Design the second gear of a servo's reduction train, turning at about 1,720 rpm with 11 mN m at stall. It runs free on a fixed 1.5 mm steel pin, greased, with z = 0 at the underside of its input toothing. A 10-tooth nylon pinion (module 0.2, 25°) drives it from 5.4 mm away, between z = −0.30 and 1.15, and the reduction there is 4.4. On its output side it drives a 30-tooth filled-nylon wheel (module 0.3, 25°) at 6.0 mm centres, z = 1.10 to 2.00, with a reduction of 2.73. A boss below ends at z = −0.05, another gear on the same pin starts at z = 2.35, and the case walls stand 4.75 mm from the axis. The servo uses one, so 100,000 a year.

The reductions ask for 44 teeth in and 11 out. At module 0.2 the 44-tooth wheel has a tip radius of 4.55 mm, which clears the walls by 0.2 mm.

I mould both toothings as one piece in acetal. It slides well on steel and is unlike the nylon on either side, which limits wear. It needs no glass: 11 mN m at the pinion's 1.61 mm working radius is only 7 N.

The wheel is 0.8 mm thick and ends 0.3 mm below the next wheel, which passes over it. The pinion continues to z = 2.30, leaving 0.05 mm to the gear above. Its coarser module suits the higher force, and a profile shift of 0.3 thickens the roots and leaves about 0.6 mm of wall round the bore. The 1.53 mm bore has 0.03 mm of play and a small lead-in. Three sunk gates under the wheel fill it evenly, to keep it round.

The model, in CadQuery:

```python
"""Gear 2."""

import cadquery as cq
from math import acos, cos, degrees, pi, radians, sin, tan


def step(point, distance, angle):
    """The point that lies at this distance and angle from another."""
    return point[0] + distance * cos(radians(angle)), point[1] + distance * sin(radians(angle))


FINE_LEAD_IN = 0.15
CEILING_Z = 22.3


def involute(angle):
    return tan(angle) - angle


class Stage:
    def __init__(self, module, angle, pinion, wheel, centres, shift, backlash,
                 pinion_foot_r, pinion_tip_r, wheel_foot_r, wheel_tip_r, z, face):
        self.module = module
        self.angle = angle  # pressure angle
        self.pinion = pinion
        self.wheel = wheel
        self.centres = centres
        self.shift = shift  # of the pinion; the wheel takes what the centres leave
        self.backlash = backlash
        self.pinion_foot_r = pinion_foot_r  # where the flank runs into the round root
        self.pinion_tip_r = pinion_tip_r
        self.wheel_foot_r = wheel_foot_r
        self.wheel_tip_r = wheel_tip_r
        self.z = z  # underside of the wheel
        self.face = face

    @property
    def wheel_shift(self):
        count, alpha = self.pinion + self.wheel, radians(self.angle)
        working = acos(self.module * count * cos(alpha) / (2 * self.centres))
        return count * (involute(working) - involute(alpha)) / (2 * tan(alpha)) - self.shift


STAGES = [
    Stage(0.2, 25, 9, 22, 3.1, 0.45, 0.03, 0.8, 1.16, 2.01, 2.34, 12.65, 0.6),  # motor pinion to gear 1
    Stage(0.2, 25, 10, 44, 5.4, 0.4, 0.03, 0.89, 1.25, 4.18, 4.55, 13.55, 0.8),  # gear 1 to gear 2
    Stage(0.3, 25, 11, 30, 6, 0.3, 0.03, 1.51, 2.02, 4.1, 4.53, 14.65, 0.9),  # gear 2 to gear 3
    Stage(0.3, 25, 11, 30, 6, 0.15, 0.02, 1.5, 2, 4.1, 4.54, 15.9, 1.75),  # gear 3 to gear 4
    Stage(0.3, 20, 11, 28, 6, 0.35, 0.02, 1.55, 2.06, 4.02, 4.52, 17.9, 4.25),  # gear 4 to output gear
]
END_PLAY = 0.05
BORE_PLAY = 0.03
GATE_RADII = (1.3, 2.6, 2.8, 2.8, 3.2)
GATE_SEAT_D = 0.8
GATE_SEAT_H = 0.15
GATE_COUNTS = (3, 3, 3, 3, 1)  # gears 1 to 4, then the output gear
PIN_D = 1.5
POST_Z = 14.75
GEAR_TOPS = [z - END_PLAY for z in (POST_Z, STAGES[3].z, STAGES[4].z, CEILING_Z)]  # gears 1 to 4, under what keeps them down


def teeth(stage, driver, z=0):
    """Involute outline of a stage's pinion (driver) or wheel, with a tooth on +x and full round roots, tangent to the flanks."""
    m, alpha = stage.module, radians(stage.angle)
    count, shift = (stage.pinion, stage.shift) if driver else (stage.wheel, stage.wheel_shift)
    foot_r, top_r = (stage.pinion_foot_r, stage.pinion_tip_r) if driver else (stage.wheel_foot_r, stage.wheel_tip_r)
    base_r, thickness = m * count / 2 * cos(alpha), m * (pi / 2 + 2 * shift * tan(alpha)) - stage.backlash / 2

    def pressure(r):
        return acos(min(base_r / r, 1))

    def half_angle(r):
        return degrees(thickness / (m * count) + involute(alpha) - involute(pressure(r)))

    half_gap = radians(180 / count - half_angle(foot_r))
    root_r = foot_r * (cos(pressure(foot_r)) - sin(half_gap)) / cos(pressure(foot_r) + half_gap)
    radii = [foot_r + (top_r - foot_r) * (k / 6) ** 1.5 for k in range(7)]
    outline = cq.Workplane("XY", origin=(0, 0, z)).moveTo(*step((0, 0), foot_r, -half_angle(foot_r)))
    for middle in (k * 360 / count for k in range(count)):
        rising = [step((0, 0), r, middle - half_angle(r)) for r in radii]
        falling = [step((0, 0), r, middle + half_angle(r)) for r in reversed(radii)]
        outline = (
            outline.spline(rising[1:], includeCurrent=True)
            .threePointArc(step((0, 0), top_r, middle), falling[0])
            .spline(falling[1:], includeCurrent=True)
            .threePointArc(
                step((0, 0), root_r, middle + 180 / count),
                step((0, 0), foot_r, middle + 360 / count - half_angle(foot_r)),
            )
        )
    return outline.close()


def gate_seats(number):
    cone = cq.Solid.makeCone(GATE_SEAT_D / 2 + GATE_SEAT_H / 3, GATE_SEAT_D / 2, GATE_SEAT_H)
    return (
        cq.Workplane("XY")
        .polarArray(GATE_RADII[number - 1], 0, 360, GATE_COUNTS[number - 1])
        .eachpoint(lambda place: cone.moved(place))
    )


number = 2
shaft_d = PIN_D

driven, driving = STAGES[number - 1], STAGES[number]
height = GEAR_TOPS[number - 1] - driven.z

gear = (
    teeth(driven, driver=False).extrude(driven.face)
    .union(teeth(driving, driver=True, z=driven.face).extrude(height - driven.face))
)

# A plain bore with a lead-in at its mouth.
gear = (
    gear.faces(">Z").workplane(origin=(0, 0, height)).hole(shaft_d + BORE_PLAY)
    .edges(cq.selectors.NearestToPointSelector((0, 0, 0))).chamfer(FINE_LEAD_IN)
)

result = gear.cut(gate_seats(number))
```
